A robot's camera mast is a hollow, tapered square column, made as two halves that are joined along opposite corners. You have the half with the rear and right walls; the other half has the front and left.

The column stands on a flat foot plate, where it is 216 mm square outside. A top plate closes it 430 mm higher, where it is 156 mm square. It tapers equally on all sides.

The camera's cable enters through an M25 gland in the middle of the rear wall, 359 mm above the foot plate, and runs down inside. The gland needs a flat seat and a nut behind it. The camera and its mount weigh about 3 kg, and someone may push the top with 150 N. Rain must stay out.

Two walls from one sheet need a single bend, and an L-shaped half comes off the press brake freely. I use 2 mm 5052. The half is laser-cut, bent along the tapering corner and welded to its partner and both plates, which also makes it watertight. Powder coating follows.

Strength does not set the thickness. A push of 150 N gives 65 N m at the foot, under 1 MPa in a closed section this large.

Each wall leans in by 30 mm over its height, about 4 degrees. The free edges are set back just enough to meet the other half's edges at the corner for welding. At the foot a gap of 0.2 mm is left.

The gland's hole is 25.3 mm, cut square to the leaning wall, so the gland's seal and nut both bear flat. It goes into the flat blank with the outline.

CAD program (CadQuery, mm):

```python
"""Mast rear."""

import math
import cadquery as cq

SKIN = 1.5
DECK_Z = 766
SHEET_SEAL_FITTED = 0.8
MAST_T, MAST_FOOT, MAST_HEAD, MAST_TOP_Z = 2, 216, 156, 1206
FOOT_T = 3
FOOT_Z = DECK_Z + SHEET_SEAL_FITTED
CAP_T = 6
GLAND_Z, GLAND_D = 1129, 25

PUNCH = 2 * SKIN  # depth of a hole through one wall
MAST_HEIGHT = MAST_TOP_Z - CAP_T - FOOT_Z - FOOT_T

low, high, gap = MAST_FOOT / 2, MAST_HEAD / 2, MAST_T / 10
lean = math.atan2(low - high, MAST_HEIGHT - gap)
slant = math.hypot(low - high, MAST_HEIGHT - gap)  # height of a wall along its skin
fold = math.acos(math.sin(lean) ** 2)  # angle between two walls' normals
radius = MAST_T  # inside radius of the fold

# what the fold and the open weld corner take off a wall's width
taper = math.atan2(low - high, slant)
fold_inset = (radius + MAST_T) * math.tan(fold / 2) / math.cos(taper)
weld_inset = (MAST_T * math.tan(fold / 2) + 0.02) / math.cos(taper)

# outer skin of the rear wall, y up the slope
rear = cq.Plane(
    origin=(0, low, gap),
    xDir=(-1, 0, 0),
    normal=(0, math.cos(lean), math.sin(lean)),
)


def wall(side):
    """The rear wall's flat sheet, with its folded edge on that side in the wall's x."""
    return (
        cq.Workplane(rear)
        .polyline(
            [
                (side * (low - fold_inset), 0),
                (side * (high - fold_inset), slant),
                (-side * (high - weld_inset), slant),
                (-side * (low - weld_inset), 0),
            ]
        )
        .close()
        .extrude(-MAST_T)
    )


# The fold, revolved from the rear wall's edge to the right wall's
start = rear.toWorldCoords((low - fold_inset, 0))
way = rear.toWorldCoords((high - fold_inset, slant)) - start
inward = rear.zDir * -1
bend = (
    cq.Workplane(cq.Plane(origin=start, xDir=inward, normal=inward.cross(way)))
    .rect(MAST_T, way.Length, centered=False)
    .revolve(math.degrees(fold), (radius + MAST_T, 0), (radius + MAST_T, 1))
)

half = wall(1).union(bend).union(wall(-1).rotate((0, 0, 0), (0, 0, 1), 90))

# The cable gland's place on the mast's rear wall
z = GLAND_Z - FOOT_Z - FOOT_T
gland = (
    cq.Workplane(rear)
    .pushPoints([(0, (z - gap) / math.cos(lean))])
    .circle(GLAND_D / 2 + 0.15)
    .extrude(-PUNCH)
)

result = half.cut(gland)
```
